- Keeps stray light from a robot's screen out of its camera, and finishes the hole in the face.
- Datum: the back of the smoked face disc, which is 2 mm thick and has a 12.2 mm hole.
- Camera, on the hole's axis: field 58 x 45 degrees; barrel 10 mm across, ending 1.8 mm behind the datum; front glass domed to 1.0 mm behind it.
- Behind the disc there is a round opening, 15.4 mm across, in the shell.
- Nothing may touch the camera or show in its picture.
- Fitted from behind; users will touch the front.

The picture's corners decide the inside. Half the diagonal field is atan √(0.554² + 0.414²) = 35 degrees. The opening is 4.5 mm across around the tip of the glass and widens to 10 mm at the front, 49 degrees to each side. The corners stay clear if the camera's pupil lies close enough behind the front end of the narrow part. Half the pupil's width comes off the 2.25 mm, so a pupil 1 mm wide may lie at most (2.25 - 0.5) / 0.692 = 2.5 mm behind it, which the first cameras must confirm.

Outside it is 12 mm across, 0.1 mm clear of the hole all round, and ends flush with the disc, with a 0.3 mm chamfer for the finger. A flange 15 mm across and 1.2 mm thick lies behind the disc. It gives the adhesive a face, stops the ring from being pulled out, and covers the hole's edge, where screen light would creep in. It ends 0.6 mm from the camera's barrel.

I mould it in dark ABS, so that the cone itself reflects little.

The part in CadQuery (millimetres):

```python
"""Camera ring. Shades the camera from the display's light; its cone clears a field of 58 x 45 degrees."""

import cadquery as cq

LEAD = 0.3  # lead-in chamfer
CAMERA_RING_D = 12
APERTURE_D = 4.5
LENS_T = 2

RING_FLANGE_D = CAMERA_RING_D + 3

ring, flange = CAMERA_RING_D / 2, RING_FLANGE_D / 2

# (radius, height) corners, turned about Z
result = (
    cq.Workplane("XZ")
    .polyline(
        [
            (APERTURE_D / 2, -1.2),
            (flange, -1.2),
            (flange, 0),
            (ring, 0),
            (ring, LENS_T - LEAD),
            (ring - LEAD, LENS_T),
            (ring - 1, LENS_T),
            (APERTURE_D / 2, -0.4),
        ]
    )
    .close()
    .revolve(360, (0, 0, 0), (0, 1, 0))
)
```
